Design the support that holds one end of a track roller's fixed shaft under a crawler frame: 2,880 a year. Datum is the roller's axis; z runs outward from the roller's middle.

- Above is a steel strip, its underside 29 over the axis, from z 77 to 137. It has two M12 threads at z 97, 42 either side, 25 deep.
- The roller's hub ends at z 60. A floating seal bridges the gap and needs a seat of 68 diameter, 10 deep, facing the hub.
- The shaft's end is 30 in diameter, from z 71 to 115. An 8 mm upright pin at z 97 stops it turning. The oil plug in its end face must be reachable.
- The track passes 66 below the axis.

It takes 24 kN upward when half the machine stands on one roller, and 6 kN along the axis in turns. Mud all round.

A seal housing, a shaft seat and two bolting ears in one piece suit a casting at this number. Ductile iron is sand cast with the mould parted through the axis; the ears' undersides lie on that plane.

The seal needs a boss of 82 diameter, which is taller than the 29 under the strip. So the boss ends at z 76, 1 short of the strip, and rises beside it. Behind it the body drops to 52 diameter round the shaft.

The ears are 114 across and 29 high and bear flat on the strip, so the 24 kN goes straight up and not through the bolts. Two M12 bolts at 50 kN grip with 2 x 50 x 0.12 = 12 kN, twice the side thrust. Spot faces 2 deep seat their heads.

The shaft's bore goes right through, which leaves the oil plug open. The pin drops in from the top, and the strip then keeps it there.

CAD program (CadQuery, mm):

```python
"""Roller collar. About the roller's axis; y is up, and the face at COLLAR_TOP lies under the edge strip."""

from math import radians, tan
import cadquery as cq

HORN_TOP = 77
FRAME_FOOT = 177
STRIP_T = 25
STRIP_Z = FRAME_FOOT - STRIP_T
ROLLER_SEAL, ROLLER_HUB, ROLLER_END, ROLLER_PIN, ROLLER_PIN_Z = 68, 60, 30, 8, 97
SEAL_DEPTH = 10
HUB_GAP = 1
SEAT_RAMP = 10
LIP_H = 0.3
LIP_L = 2
TREAD_D = 92
ROLLER_Z = HORN_TOP + TREAD_D / 2
COLLAR_TOP, COLLAR_BOSS, COLLAR_STEP, COLLAR_END, COLLAR_R = STRIP_Z - ROLLER_Z, 82, 76, 117, 26
COLLAR_EAR, COLLAR_BOLT, COLLAR_SPOT, COLLAR_FILLET, SPOT_DEPTH = 57, 42, 25, 3, 2


def ramp_d(d, depth):
    """The diameter of a floating seal's seat at a depth."""
    return d - 2 * (depth - LIP_L) * tan(radians(SEAT_RAMP))


face = ROLLER_HUB + HUB_GAP
body = (
    cq.Workplane("XZ")
    .moveTo(0, face)
    .lineTo(COLLAR_BOSS / 2, face)
    .lineTo(COLLAR_BOSS / 2, COLLAR_STEP)
    .lineTo(COLLAR_R + COLLAR_FILLET, COLLAR_STEP)
    .tangentArcPoint((COLLAR_R, COLLAR_STEP + COLLAR_FILLET), relative=False)
    .lineTo(COLLAR_R, COLLAR_END)
    .lineTo(0, COLLAR_END)
    .close()
    .revolve(360, (0, 0), (0, 1))
)
ears = (
    cq.Workplane("XZ")
    .moveTo(0, (COLLAR_STEP + COLLAR_END) / 2)
    .rect(2 * COLLAR_EAR, COLLAR_END - COLLAR_STEP)
    .extrude(-COLLAR_TOP)
    .edges("|Y")
    .fillet(10)
)

# From the collar's face outward: the seal's seat (lip, then ramp), then that of the shaft.
lip = ROLLER_SEAL / 2 - LIP_H
floor = face + SEAL_DEPTH
shaft_seat = (
    cq.Workplane("XZ")
    .polyline([
        (0, face - 1),
        (ROLLER_SEAL / 2 + 1, face - 1),
        (ROLLER_SEAL / 2 + 1, face),
        (lip + 0.4, face),
        (lip, face + 0.4),
        (lip, face + LIP_L / 2),
        (ROLLER_SEAL / 2, face + LIP_L),
        (ramp_d(ROLLER_SEAL, SEAL_DEPTH) / 2, floor),
        (ROLLER_END / 2 + 1, floor),
        (ROLLER_END / 2, floor + 1),
        (ROLLER_END / 2, COLLAR_END + 1),
        (0, COLLAR_END + 1),
    ])
    .close()
    .revolve(360, (0, 0), (0, 1))
)

bolts = [(-COLLAR_BOLT, ROLLER_PIN_Z), (COLLAR_BOLT, ROLLER_PIN_Z)]
bolt_holes = cq.Workplane("XZ").pushPoints(bolts).circle(13.5 / 2).extrude(-COLLAR_TOP)
pin_hole = cq.Workplane("XZ").moveTo(0, ROLLER_PIN_Z).circle(ROLLER_PIN / 2).extrude(-COLLAR_TOP)
spots = cq.Workplane("XZ").pushPoints(bolts).circle(COLLAR_SPOT / 2).extrude(-SPOT_DEPTH)

result = body.union(ears).cut(shaft_seat).cut(bolt_holes).cut(pin_hole).cut(spots)
```
